A transfer chamber hangs on the left end wall of a glove box. This is the clear panel of that wall.

- Datum: the box's lower front edge; sizes are back, then up, in mm.
- Frame: groove bottoms run through (20, 20), (570, 20), (570, 670), (324, 670) and (20, 307). Grooves are 7 wide and 12 deep, lined with rubber.
- Chamber: 260 x 320 outside, centred at (298, 205). Goods pass through its 220 x 280 opening.
- Eight screws in 8 mm spacers clamp it through the panel: at ±121.5 across with ±70 up, and ±45 across with ±151.5 up, from its centre. They are fixed in aluminium.
- Gas inlet: a 64 mm threaded neck at (510, 90).
- Allow 9 kg for the loaded chamber, centred 145 mm outside: 13 N m.
- Up to 1 mbar inside; -20 to +70 °C.
- 100 a year.

Clear acrylic sheet lets users see into the chamber, and a laser cuts the outline and all the holes in one setting. No forming follows. The sheet is 5 mm thick because the chamber's 13 N m hangs on it.

The outline stays 4 mm inside the groove bottoms. From 20 to 70 °C half the height grows 321 × 50 × 7×10⁻⁵ = 1.1 mm, so the edge never jams, and 8 mm remains in the lips.

The doorway is the full 220 x 280 mm of the chamber's opening. Its corners have R12, because a sharp inside corner in acrylic starts cracks.

The eight holes are 9 mm for 8 mm spacers, so there is 0.5 mm all round. Acrylic grows more than the aluminium that holds the screws: 158 × 50 × 4.7×10⁻⁵ = 0.37 mm at the farthest holes, which this gap takes up. A web of 7 mm remains between each hole and the doorway.

The inlet hole is 65 mm, which clears the 64 mm neck.

CAD program (CadQuery, mm):

```python
"""Left end pane."""

from math import cos, radians, sin, tan
import cadquery as cq

DEPTH = 590
HEIGHT = 690
SLOPE, SLOPE_L = 50, 490
SLOPE_COS, SLOPE_SIN = cos(radians(SLOPE)), sin(radians(SLOPE))
RIDGE_Y, KNEE_Z = SLOPE_L * SLOPE_COS, HEIGHT - SLOPE_L * SLOPE_SIN
CORE = 20
RIDGE = (180 - SLOPE, CORE)
KNEE = (90 + SLOPE, 33)
THICK = 5
PANE_PLAY = 4  # room in the grooves to grow up to 70 C
HOLE_PLAY = 1
FITTING_THREAD = 64  # M64 x 2
FITTING_INSET, FITTING_DROP = 80, 90
CH_D = 260
CH_H = 320
CH_Y = 168
CH_Z = 45
MOUNTS_UP = (-70, 70)
MOUNTS_ACROSS = (-45, 45)
MOUNT_LINE = 8.5
DOORWAY_R = 12
NUT_HEAD = 9
MOUNTS = ([(side * (CH_D / 2 - MOUNT_LINE), z) for side in (-1, 1) for z in MOUNTS_UP]
          + [(y, side * (CH_H / 2 - MOUNT_LINE)) for side in (-1, 1) for y in MOUNTS_ACROSS])
KNEE_IN, RIDGE_IN = (CORE / tan(radians(angle / 2)) for angle, _ in (KNEE, RIDGE))
END_BAY = [(CORE, CORE), (DEPTH - CORE, CORE), (DEPTH - CORE, HEIGHT - CORE), (RIDGE_Y + RIDGE_IN, HEIGHT - CORE), (CORE, KNEE_Z - KNEE_IN)]

fitting_z = FITTING_DROP
doorway_centre = (CH_Y + CH_D / 2, CH_Z + CH_H / 2, 0)

pane = (
    cq.Workplane("XY")
    .polyline(END_BAY).close()
    .offset2D(-PANE_PLAY, "intersection")
    .extrude(THICK / 2, both=True)
    .faces(">Z").workplane(origin=(DEPTH - FITTING_INSET, fitting_z, 0))
    .hole(FITTING_THREAD + HOLE_PLAY)
    .faces(">Z").workplane(origin=doorway_centre)
    .pushPoints(MOUNTS)
    .hole(NUT_HEAD)
)

doorway = (
    cq.Workplane("XY", origin=doorway_centre)
    .box(CH_D - 2 * CORE, CH_H - 2 * CORE, 2 * THICK)
    .edges("|Z").fillet(DOORWAY_R)
)

result = pane.cut(doorway)
```
